Each of a spraying drone's six legs does three jobs: it stands on the ground, carries the tank and holds the folded arm. 6,000 a year.

The leg lies in a radial plane; r is from the hub's axis, z from the arm plane.
- Top: plugs up into a socket 25.2 mm (radial) x 16.7 mm at its mouth, r 169.65 to 194.85, from z -38 to its roof at z -22.5. Its walls have 0.6° of draft, so it is 24.9 x 16.4 mm at the roof.
- Latch: an 11 mm cam across the leg at r 197, z -32, holds it up. Turned, its flat lets the leg pass.
- Tank: rests on the leg at z -117, with an M4 thread facing down at r 156. Shrinkage moves it ±1.5 mm radially.
- Ground: z -300.
- Folded arm: a 25 mm tube that meets the ground plane at r 210, leaning 4° inward as it goes down. It must snap in and pull out by hand.

Loads: 76 N up at the foot, 62 N down from the tank. Wet, sunny, chemicals.

A light strut with several detailed ends suits injection moulding, in glass-filled nylon. The mould parts on the leg's middle plane, so both sides can be hollowed.

The leg is 16 mm thick and tapers from 24.5 mm at the head to 14 mm at the ankle. Pockets leave a 2.4 mm web, 3.4 mm rails and 1.6 mm ribs, crossed above and in a zigzag below. The crosses end beside the rungs, which keeps the joints thin.

The head has 0.35 mm of play all round at the socket's mouth, 0.2 mm near its roof, and a 1 mm lead-in. The cam bites 3 mm into a notch in its outer face; 62 N over 3 x 16 mm is only 1.3 MPa.

The tank rests on a toe 17 mm deep. Its hole is a slot, 4.5 x 7.5 mm, which gives the screw its ±1.5 mm.

The foot is a fork, hollow underneath. Two barbs narrow its mouth to 24.4 mm, so the 25 mm tube snaps in. The horns bend near their limit, so the first mouldings must be tried and the barbs dressed if needed.

The part in CadQuery (millimetres):

```python
"""Leg. Here x = r - 200; z counts from the arm plane."""

import math
import cadquery as cq

ARM_Z = 300
DRAFT = 1
M4_CLEAR = 4.5
STUB_END = 200
PIVOT_X = 13
PIVOT_Z = -17
FOLD = 94
BOX_LOW = -38
BOX_CORNER = 1.5
CAM_X = -3
CAM_Z = -32
CAM_R = 5.5
LEG_TOP, LEG_IN, LEG_OUT, LEG_HALF = -22.5, -30, -5.5, 8
ANKLE_IN, ANKLE_OUT, KNEE_Z = -18, -4, -150
ANKLE = ((ANKLE_IN + ANKLE_OUT) / 2, 0, -ARM_Z)
LEG_RAIL, LEG_WALL, LEG_RIB, LEG_WEB = 3.4, 2.8, 1.6, 2.4
LEG_FILLET, LEG_LEAD_IN = LEG_WEB / 4, 1
CROSS_STAGGER = 0.8  # the crosses end beside the rungs, so that three ribs don't meet in a lump
LATTICE_TOP, CROSSES, ZIGZAGS = -41, 5, 12
TOE_X, TOE_Z, TOE_T, TOE_SCREW_R = -51, -117, 17, 156
TOE_FLOAT = 1.5  # each way, for the tank's shrinkage; the toe screws are tightened with the legs latched
NOTCH_RUN_OUT = -43  # below the cam the leg's notch runs out, so that the latch can be put in
FOOT_HALF, FOOT_HEEL, FOOT_TIP, FOOT_H = 16.5, -23, 17, 9
FORK_BARB, FORK_BARB_D, FORK_BARB_X = 0.3, 16, 14.5  # the folded tube snaps in behind one on each horn of the foot
TUBE_D = 25
SIDES = (1, -1)


def outline(*corners):
    """A flat outline through corners (u, v), or (u, v, radius) where they are rounded."""
    points = [c[:2] for c in corners]
    flat = cq.Sketch().polygon([*points, points[0]])
    for u, v, radius in (c for c in corners if len(c) == 3):
        flat = flat.vertices(cq.NearestToPointSelector((u, v, 0))).fillet(radius).reset()
    return flat


def oblong(u0, u1, v0, v1, radius):
    return outline((u0, v0, radius), (u1, v0, radius), (u1, v1, radius), (u0, v1, radius))


def creases(part):
    """The edges at which faces don't run smoothly into each other."""
    faces = [(face, face.Edges()) for face in part.Faces()]
    found = []
    for edge in part.Edges():
        middle = edge.positionAt(0.5)
        normals = [face.normalAt(middle) for face, edges in faces if any(edge.isSame(e) for e in edges)]
        if any(normals[0].dot(other) < 0.99 for other in normals[1:]):
            found.append(edge)
    return found


def pocket(corners):
    """Sinks corners (x, z) from the leg's side, and rounds the corners of the walls and the floor."""
    body = (
        cq.Workplane("XZ", origin=(0, LEG_HALF, 0))
        .polyline(corners)
        .close()
        .extrude(LEG_HALF - LEG_WEB / 2, taper=DRAFT)
    )
    edges = [edge for edge in creases(body.val()) if edge.positionAt(0.5).y < LEG_HALF - LEG_FILLET]
    return body.newObject(edges).fillet(LEG_FILLET)


def turned(*corners):
    """Revolves corners (r, z) about the upright axis of the ankle."""
    return cq.Workplane("YZ", origin=ANKLE).polyline(corners).close().revolve(360, (0, 0, 0), (0, 1, 0))


def leg_head(play=0):
    """The plan of the leg's head, larger all round by the play."""
    return oblong(LEG_IN - play, LEG_OUT + play, -LEG_HALF - play, LEG_HALF + play, BOX_CORNER)


def folded(x, z):
    """Where a point of the arm lies once the arm is folded."""
    turn, dx, dz = math.radians(FOLD), x - PIVOT_X, z - PIVOT_Z
    return cq.Vector(
        PIVOT_X + dx * math.cos(turn) + dz * math.sin(turn),
        0,
        PIVOT_Z - dx * math.sin(turn) + dz * math.cos(turn),
    )


def leg_lattice():
    """The triangles between the ribs: crosses down to the knee, a zigzag below it."""
    edge, ankle = LEG_RAIL - LEG_RIB / 2, FOOT_H - ARM_Z

    def inner(z):
        return cq.Vector(LEG_IN + edge + (ANKLE_IN - LEG_IN) * max(0, (KNEE_Z - z) / (KNEE_Z - ankle)), z, 0)

    def outer(z):
        return cq.Vector(LEG_OUT - edge + (ANKLE_OUT - LEG_OUT) * (BOX_LOW - z) / (BOX_LOW - ankle), z, 0)

    cells, pitch = [], (LATTICE_TOP - KNEE_Z) / CROSSES
    for z in (LATTICE_TOP - k * pitch for k in range(CROSSES)):
        top, low = z - CROSS_STAGGER, z - pitch + CROSS_STAGGER
        ring = [inner(top), outer(top), outer(low), inner(low)]
        middle = (ring[0] + ring[2]) * 0.5
        rungs = [middle + (p - middle) * (pitch / (top - low)) for p in ring]
        cells += [(ends[k - 1], ends[k], middle) for k, ends in enumerate(2 * [ring, rungs])]
    pitch = (KNEE_Z - ankle - 1) / ZIGZAGS
    zigzag = [outer(KNEE_Z)] + [(outer if k % 2 else inner)(KNEE_Z - k * pitch) for k in range(ZIGZAGS + 1)] + [outer(ankle + 1)]
    cells += zip(zigzag, zigzag[1:], zigzag[2:])
    triangles = []
    for a, b, c in cells:
        sides = [(b - c).Length, (c - a).Length, (a - b).Length]
        centre = (a * sides[0] + b * sides[1] + c * sides[2]) * (1 / sum(sides))
        shrink = 1 - LEG_RIB / 2 * sum(sides) / (b - a).cross(c - a).Length
        corners = [centre + (p - centre) * shrink for p in (a, b, c)]
        triangles.append([(p.x, p.y) for p in corners])
    return triangles


def toe_slot():
    r, x = M4_CLEAR / 2, TOE_SCREW_R - STUB_END
    return oblong(x - TOE_FLOAT - r, x + TOE_FLOAT + r, -r, r, r - 0.1)


def foot_fork():
    """The room in the foot that takes the folded tube. The folded arms reach below the foot, and the drone stands on them."""
    along = cq.Plane(
        origin=folded(0, 0),
        xDir=folded(0, 1) - folded(0, 0),
        normal=folded(1, 0) - folded(0, 0),
    )
    barbs = (
        cq.Workplane("XY", origin=(0, 0, -ARM_Z))
        .pushPoints([(FORK_BARB_X, side * ((TUBE_D + FORK_BARB_D) / 2 - FORK_BARB)) for side in SIDES])
        .circle(FORK_BARB_D / 2)
        .extrude(FOOT_H, taper=-DRAFT)
    )
    return (
        cq.Workplane(along)
        .placeSketch(oblong(-TUBE_D / 2, 40, -TUBE_D / 2 - 0.1, TUBE_D / 2 + 0.1, TUBE_D / 2))
        .extrude(ARM_Z + 20)
        .cut(barbs)
    )


def foot_hollow():
    side = [(x, y, LEG_WEB / 2) for x, y in ((FOOT_HEEL + 3.5, 8.5), (2, FOOT_HALF - 2.7), (ANKLE_OUT - 1.5, 4))]
    hollow = (
        cq.Workplane("XY", origin=(0, 0, -ARM_Z))
        .placeSketch(outline(*side, *[(x, -y, radius) for x, y, radius in side[::-1]]))
        .extrude(FOOT_H, taper=3)
        .intersect(turned((0, -1), (36, -1), (0, FOOT_H - 1)))
    )
    edges = [edge for edge in creases(hollow.val()) if edge.positionAt(0.5).z > 1 - ARM_Z]
    return hollow.newObject(edges).fillet(LEG_FILLET)


def head_trim():
    """What the leg's head gives up to the round corners of its socket, and for a lead-in all round."""
    head = (
        cq.Workplane("XY", origin=(0, 0, BOX_LOW - 1))
        .placeSketch(leg_head(0.1))
        .extrude(LEG_TOP + 0.1 - BOX_LOW + 1)
        .faces(">Z")
        .edges()
        .chamfer(LEG_LEAD_IN + 0.2)
    )
    return cq.Workplane("XY", origin=(0, 0, BOX_LOW - 0.5)).placeSketch(leg_head(2)).extrude(-BOX_LOW).cut(head)


ankle, under, wall = FOOT_H - ARM_Z, TOE_Z - TOE_T, LEG_WALL

foot = (
    cq.Workplane("XY", origin=(0, 0, -ARM_Z))
    .placeSketch(
        outline(
            (FOOT_HEEL, 0), (FOOT_HEEL + 1, -11, 5), (2, -FOOT_HALF, 20), (FOOT_TIP, 2 - FOOT_HALF),
            (FOOT_TIP + 1, 0), (FOOT_TIP, FOOT_HALF - 2), (2, FOOT_HALF, 20), (FOOT_HEEL + 1, 11, 5),
        )
    )
    .extrude(FOOT_H + 2)
    .intersect(turned((0, 0), (36, 0), (36, 2), (0, FOOT_H + 2)))
    .cut(foot_fork())
)

leg = (
    cq.Workplane("XZ")
    .placeSketch(
        outline(
            (LEG_IN, LEG_TOP), (LEG_IN, TOE_Z, 4), (TOE_X, TOE_Z, 2), (TOE_X, under, 2), (LEG_IN - 1, under, 7),
            (LEG_IN, KNEE_Z), (ANKLE_IN, ankle), (ANKLE_IN, 2 - ARM_Z), (ANKLE_OUT, 2 - ARM_Z), (ANKLE_OUT, ankle),
            (LEG_OUT, BOX_LOW), (LEG_OUT, LEG_TOP),
        )
    )
    .extrude(LEG_HALF, taper=0.6)
)
leg = leg.union(leg.mirror("XZ")).cut(head_trim()).union(foot)

cam = cq.Workplane("XZ", origin=(CAM_X, 0, CAM_Z)).circle(CAM_R + 0.05).extrude(LEG_HALF, taper=-0.6)
notch = (
    cq.Workplane("XZ")
    .polyline([(CAM_X - CAM_R + 0.2, CAM_Z - 1.2), (LEG_OUT + 0.2, NOTCH_RUN_OUT), (CAM_X, CAM_Z)])
    .close()
    .extrude(LEG_HALF, taper=-0.6)
)
for tool in (cam, notch):
    leg = leg.cut(tool).cut(tool.mirror("XZ"))

leg = leg.cut(foot_hollow())
leg = leg.cut(cq.Workplane("XY", origin=(0, 0, TOE_Z)).placeSketch(toe_slot()).extrude(-TOE_T - 1, taper=-0.6))

head_in, head_out = LEG_IN + LEG_RAIL, CAM_X - CAM_R - wall
head_low, head_top = LATTICE_TOP + 1.5, LEG_TOP - LEG_WEB
pockets = leg_lattice()
pockets.append([(head_in, head_low), (head_out, head_low), (head_out, head_top), (head_in, head_top)])
pockets.append(
    [
        (LEG_IN + 0.4, TOE_Z), (LEG_IN - 2, TOE_Z - wall), (LEG_IN - 7.5, TOE_Z - wall),
        (LEG_IN - 7.5, under + wall), (LEG_IN - 3, under + 1), (LEG_IN + 0.4, under - 4),
    ]
)
sunk = cq.Compound.makeCompound([solid for corners in pockets for solid in pocket(corners).solids().vals()])
leg = leg.cut(sunk).cut(sunk.mirror("XZ"))

result = leg
```
